Behind the face of a plush toy, a washer keeps each eye and the nose from being pulled out by a child, with three to a toy and 300,000 a year. An ABS stem, 3.5 mm thick, comes through 2 mm of cloth and woven patch, the patch being 17 mm across, and its end is melted into a 6.2 mm head that bears on the washer 4.7 mm behind the cloth's outer face; at the nose, the cloth closes a 12.5 mm opening that the washer must not pass. The pull is 90 N, and loose filling lies behind.

The melted head must not soften what it sits on, so I use PA6, which melts at about 220 °C, well above the point where ABS flows. It is also tough enough for a thin flange.

The flange is 15 mm across: wider than the 12.5 mm opening, yet inside the 17 mm patch. Cloth that is pulled taut bears on the flange's rim, not evenly over its face. As a plate held at the hub and loaded round the rim, the 1.4 mm flange then bends to about 41 MPa at the hub under 90 N. PA6 that has taken up moisture from the air yields at about 45 MPa, so the flange holds, but with only a tenth to spare before its surface yields.

The hub is 6.5 mm across and brings the height to 3 mm, of which 0.3 mm presses into the patch, so the hot head forms clear of the cloth and has a full seat. The bore is 3.7 mm, an easy fit on the stem. The edge toward the cloth is left square, to grip the weave instead of sliding over it. Flange, hub and bore all draw in one direction, so the tool is simple.

The model, in CadQuery:

```python
"""Lock washer. Behind the cloth and its patch, under the staked stem of an eye or the nose; its edge toward the cloth is square.
z = 0 is the face that presses on the patch, 1.7 mm behind the cloth's outer face; z runs into the toy."""

import cadquery as cq

DRAFT = 1
PLAY = 0.2
STEM_D = 3.5
LOCK_D = 15
LOCK_FLANGE = 1.4
LOCK_T = 3
LEAD_IN = 0.3


washer = (
    cq.Workplane("XY")
    .circle(LOCK_D / 2)
    .extrude(LOCK_FLANGE)
    .faces(">Z")
    .workplane()
    .circle((STEM_D + 3) / 2)
    .extrude(LOCK_T - LOCK_FLANGE, taper=DRAFT)
    .faces(">Z")
    .workplane()
    .hole(STEM_D + PLAY)
)

# a chamfer at the mouth of the hole
washer = washer.faces("<Z").edges(cq.selectors.RadiusNthSelector(0)).chamfer(LEAD_IN)

result = washer
```
